Belt wheels up to 35 mm wide are mounted on flat aluminium plates, each on two ball bearings with a 20 mm bore, a 12 mm width and an inner ring 27 mm across. A loose ring holds the bearings 10 mm apart. This part carries the bearings and stands on the plate; an M10 screw passes through it into the plate and, with a washer, must clamp both inner rings. The wheel is centred on the bearing pair and must clear the plate by at least 2 mm. The belt pulls sideways at the middle with up to 3,200 N. Six go into each machine, 150 a year.

The sleeve is the wheel's fixed axle. It is turned from stainless 304 bar and parted off.

A foot 27 mm across and 3 mm thick stands on the plate. It is as wide as the inner ring, so it supports that ring and never touches the turning outer one. It also keeps a 35 mm wheel 2.5 mm off the plate.

The journal is 20.01 mm, a light press fit in the bearings. Bearings and ring stack up to 34 mm and end 37 mm from the plate. The sleeve is 36.5 mm long, 0.5 mm short, so that the washer clamps the rings and not the sleeve. To be only 0.1 mm short is too little: an inner ring of normal class may be up to 0.12 mm under its 12 mm width. Two such rings end the stack at 36.76 mm; a 36.9 mm sleeve would stand 0.14 mm proud, and the washer would not clamp them. At 36.5 mm it ends 0.26 mm below even the thinnest pair. A taper at the end starts the bearings.

The 10.5 mm bore passes the M10 screw. At the foot, 3,200 N on a 17 mm lever bends the sleeve to about 75 MPa, even if the screw gives no help.

CAD program (CadQuery, mm):

```python
"""Idler sleeve."""

import cadquery as cq

JOURNAL_GRIP = 0.01
BALL_6004 = (20, 27, 42, 12)  # bore, inner ring, outside, width


def turned(profile):
    """A profile of (diameter, z), revolved about z."""
    return (
        cq.Workplane("XZ")
        .polyline([(d / 2, z) for d, z in profile])
        .close()
        .revolve(360, (0, 0, 0), (0, 1, 0))
    )


bore, foot = BALL_6004[:2]
result = turned([(10.5, 0), (foot, 0), (foot, 3), (bore + JOURNAL_GRIP, 3), (bore + JOURNAL_GRIP, 36), (bore - 1, 36.5), (10.5, 36.5)])  # ends below the thinnest pair of inner rings
```
